The front body of a 32 A, 230 V plug has to enter an IEC 60309 socket (2P+E, 6 h) and carry its three pins, for 20,000 indoor power cords a year. Heights run from the floor that the socket's face meets: on a 25 mm circle at 120° stand two 6 mm pins reaching 43 mm forward and an 8 mm earth pin reaching 45 mm, in line with the key, each with a hexagon 1 mm wider than the pin from 2.5 to 5.5 mm behind the floor and a crimp barrel from 9 mm on. A cap 55.7 mm across lands 3 mm behind the floor and must be located sideways and welded there; a 100 N pull on the cord arrives through it, and the socket's lid hooks over a lug on the key's side.

In front the standard rules: a sleeve 57.3 mm outside and 51.4 inside, 46 mm long, so the pins end 3 and 1 mm inside its mouth. The key is 5 mm wide and stands out 4.5 mm.

I mould it in flame-retardant PA6-GF30 round the three pins, which saves fitting them and locks their hexagons against pull and twist. The floor is only 3 mm thick, so each pin gets a boss 8 mm high that buries its hexagon with at least 1.4 mm of nylon round the corners.

Draft of 0.5° thins the sleeve from 2.9 mm at the floor to 2.1 at the mouth. Behind the floor a rim of 63 mm, 7 mm high, locates the cap over 4 mm. The tool parts under this rim; key and lug lie one behind the other, so a slide forms the gap between them.

CAD program (CadQuery, mm):

```python
"""Plug shroud."""

import cadquery as cq
import math

DRAFT = 0.5
SHROUD_D, SHROUD_BORE, SHROUD_LENGTH = 57.3, 51.4, 46
PIN_CIRCLE, PIN_ANGLES = 25, (240, 120, 0)  # line, neutral, earth
LIVE_PIN, EARTH_PIN = 6, 8  # diameter
PIN_BOSS = 8
PIN_COLLAR, PIN_HEX = (2.5, 5.5), 1  # a hexagon, so much wider than the pin, locks it in the shroud's floor
RIM_D, RIM_HIGH, PLUG_FLOOR = 63, 7, 3
KEY, LUG = (5, 4.5, 11), (8, 5.5, 2.5)  # width, how far it stands out, height
DOME_D = 62
SKIN = 3
PINS = (LIVE_PIN, LIVE_PIN, EARTH_PIN)


def make_pin(diameter, x, y):
    """The room a pin takes up in its boss: shank and collar."""
    low, high = PIN_COLLAR
    collar = (
        cq.Workplane("XY", origin=(x, y, low))
        .polygon(6, (diameter + PIN_HEX) / math.cos(math.pi / 6))
        .extrude(high - low)
    )
    return cq.Workplane("XY", origin=(x, y, 0)).circle(diameter / 2).extrude(PIN_BOSS).union(collar)


lean, seat = SHROUD_LENGTH * math.tan(math.radians(DRAFT)), DOME_D / 2 - SKIN
outer, inner = SHROUD_D / 2, SHROUD_BORE / 2

section = (
    cq.Sketch()
    .polygon([
        (0, 0), (inner, 0), (inner + lean, -SHROUD_LENGTH), (outer - lean, -SHROUD_LENGTH), (outer, 0), (RIM_D / 2, 0),
        (RIM_D / 2 - 0.2, RIM_HIGH), (seat + 0.1, RIM_HIGH), (seat, PLUG_FLOOR), (0, PLUG_FLOOR), (0, 0),
    ])
    .vertices(cq.selectors.NearestToPointSelector((inner, 0, 0)))
    .fillet(1)
    .reset()
    .vertices("<Y")
    .chamfer(0.5)
    .reset()
)
shroud = cq.Workplane("XZ").placeSketch(section).revolve(360, (0, 0, 0), (0, 1, 0))

key = cq.Workplane("XY", origin=(outer - 1.5, 0, -SHROUD_LENGTH)).box(
    KEY[1] + 1.5, KEY[0], KEY[2], centered=(False, True, False)
)
lug = cq.Workplane("XY", origin=(RIM_D / 2 - 1, 0, 0)).box(
    LUG[1] + 1, LUG[0], LUG[2], centered=(False, True, False)
)
shroud = shroud.union(key).union(lug)

for angle, diameter in zip(PIN_ANGLES, PINS):
    x = PIN_CIRCLE / 2 * math.cos(math.radians(angle))
    y = PIN_CIRCLE / 2 * math.sin(math.radians(angle))
    boss = cq.Solid.makeCone(diameter / 2 + 2.8, diameter / 2 + 2.6, PIN_BOSS, pnt=cq.Vector(x, y, 0))
    shroud = shroud.union(cq.Workplane(obj=boss)).cut(make_pin(diameter, x, y))

result = shroud
```
